- Cools two chips on a network card in server air: 1.5 m/s, 55 °C, along -y.
- Datum: x = 0 at the card's contact tips, y = 0 at its bracket end, z = 0 on the board's top.
- Room: x -68.9 to -12.75, y 45 to 167, z to 14.47. Two port shells stand in the air's way out.
- Chips at x = -39.95: 6 W, 25 square, 2.65 tall, y = 90; 3 W, 17 square, 2.25 tall, y = 64. Soft pads 2.0 and 2.5 thick lie on them and want 15% squeeze.
- Sprung M2.5 shoulder screws, 7 N each, come up at (-63.75, 49.5), (-17.45, 52.5), (-63.75, 100.5), (-17.45, 100.5). Their shoulders end at z = 0.5, with 4 of thread beyond.
- A fixed M2.5 x 6 screw comes up at (-17.45, 145.5).
- 110 g at most; 100,000 a year.

Nine watts in slow, hot air call for surface, so the sink fills most of its room: 117 x 52.3 mm and 14 mm high. Its 29 cm³ weigh about 78 g in 6063 aluminium. Copper would be near 260 g, far over the limit.

It is sawn from an extrusion with 18 tapered fins, then cross-cut every 5 mm. The 2 mm pins that remain let air slip sideways round the port shells. Black anodising finishes it. Its film insulates, though, and the tail foot has to earth the sink through its screw. Anodised all over, threads too, the sink would have no sure earth, so the M2.5 holes are tapped after anodising. That leaves the tail hole's thread bare for its screw; the other four are tapped in the same set-up.

A seat milled at 4.35 mm leaves 1.7 and 2.1 mm over the chips, which squeezes both pads about 15%. The rails underneath are milled away except for feet. The four at the sprung screws stop at 0.5 mm, level with the shoulders, so they stay clear of the board. The tail foot sits on it and takes the fixed screw.

The base is 4.2 mm thick, so the blind M2.5 holes, drilled to 6.7 mm, stay 1 mm below its top. The outline is stepped along cuts that run between pins.

The part in CadQuery (millimetres):

```python
"""Heat sink."""

import cadquery as cq

PORTS_X = (-51.7, -28.2)
FINS, FIN_X, FIN_PITCH, FIN_ROOT, FIN_TIP = 18, -66.1, 3, 1.3, 0.8
ROWS, SINK_Y, ROW_PITCH, PIN_L = 24, 46.5, 5, 2
UNDER_Z, ROOT_Z, SINK_H, FOOT = 3.5, 7.7, 14, 6
SINK_X = (FIN_X - FIN_ROOT / 2, FIN_X + (FINS - 1) * FIN_PITCH + FIN_ROOT / 2)
SINK_L, MILL_R = (ROWS - 1) * ROW_PITCH + PIN_L, 3


def between_fins(n):
    return FIN_X + (n - 0.5) * FIN_PITCH


def row_y(n):
    return SINK_Y + n * ROW_PITCH


SINK_CUTS = [(-1, between_fins(3), row_y(11) + PIN_L, row_y(19)),  # side, inner edge, from, to
             (-1, between_fins(1), row_y(18), row_y(ROWS)),
             (1, between_fins(FINS - 1), row_y(20) + PIN_L, row_y(ROWS))]
RAILS_X = (SINK_X[0] + FOOT / 2, SINK_X[1] - FOOT / 2)
MID_FOOT, REAR_FOOT, END_FOOT = [row_y(n) + PIN_L - FOOT / 2 for n in (11, 20, ROWS - 1)]
SPRUNG_FEET = [(RAILS_X[0], SINK_Y + FOOT / 2), (RAILS_X[1], SINK_Y + FOOT), *[(x, MID_FOOT) for x in RAILS_X]]  # round the chips
TAIL_FOOT = (RAILS_X[1], REAR_FOOT)  # screwed to the board: it locates and earths the sink
FEET = [*SPRUNG_FEET, TAIL_FOOT]
REST = (RAILS_X[0], END_FOOT)  # a plain foot that backs the board's far corner
SINK_SCREW_D = 2.5
SINK_SCREW_P = 0.45
SINK_TAP = 6
SINK_DRILL = 6.7
FLOAT = 0.5  # the sprung feet stand clear of the board, so that four springs of 7 N alone press the pads
CHIP_X = sum(PORTS_X) / 2
MAC_Y = 90
PHY_Y = 64
SEAT_W, SEAT_Y, SEAT_Z, SEAT_R = 26, (PHY_Y - 10, MAC_Y + 14), 4.35, 8  # milled seat for the pads


def pocket(x, y, height, radius):
    """A milled pocket, centred on x, between two values of y, with round corners."""
    center_x, width = x
    return (
        cq.Workplane("XY", origin=(center_x, sum(y) / 2, 0))
        .rect(width, y[1] - y[0])
        .extrude(height)
        .edges("|Z")
        .fillet(radius)
    )


def sink_section():
    """The extruded section: a base on two rails, with tapered, round-tipped fins."""
    left, right = SINK_X
    shoulder = SINK_H - FIN_TIP / 2
    section = (
        cq.Workplane("XZ", origin=(0, SINK_Y, 0))
        .moveTo(left, 0)
        .lineTo(left + FOOT, 0)
        .lineTo(left + FOOT, UNDER_Z)
        .lineTo(right - FOOT, UNDER_Z)
        .lineTo(right - FOOT, 0)
        .lineTo(right, 0)
    )
    for n in reversed(range(FINS)):
        x = FIN_X + n * FIN_PITCH
        section = (
            section.lineTo(x + FIN_ROOT / 2, ROOT_Z)
            .lineTo(x + FIN_TIP / 2, shoulder)
            .threePointArc((x, SINK_H), (x - FIN_TIP / 2, shoulder))
            .lineTo(x - FIN_ROOT / 2, ROOT_Z)
        )
    return section.close()


left, right = SINK_X
middle = ((left + right) / 2, SINK_Y + SINK_L / 2)
sink = sink_section().extrude(-SINK_L)

# the rails stay only as feet
feet = cq.Workplane("XY").pushPoints([*FEET, REST]).rect(FOOT, FOOT).extrude(UNDER_Z)
sink = sink.cut(cq.Workplane("XY").center(*middle).rect(right - left, SINK_L).extrude(UNDER_Z).cut(feet))
sink = sink.cut(cq.Workplane("XY").pushPoints(SPRUNG_FEET).rect(FOOT, FOOT).extrude(FLOAT))

sink = sink.cut(pocket((CHIP_X, SEAT_W), SEAT_Y, SEAT_Z, SEAT_R))

# stepped outline
for side, x, y0, y1 in SINK_CUTS:
    sink = sink.cut(pocket((x + side * FOOT, 2 * FOOT), (y0, y1), SINK_H, MILL_R))

# cross cuts
sink = sink.cut(
    cq.Workplane("XY", origin=(*middle, ROOT_Z))
    .rarray(1, ROW_PITCH, 1, ROWS - 1)
    .rect(right - left, ROW_PITCH - PIN_L)
    .extrude(SINK_H - ROOT_Z)
)

# screw holes, tapped after anodising: the tail foot's bare thread earths the sink
sink = sink.cut(cq.Workplane("XY").pushPoints(FEET).circle(SINK_SCREW_D / 2).extrude(SINK_TAP))
sink = sink.cut(cq.Workplane("XY").pushPoints(FEET).circle((SINK_SCREW_D - SINK_SCREW_P) / 2).extrude(SINK_DRILL))

result = sink
```
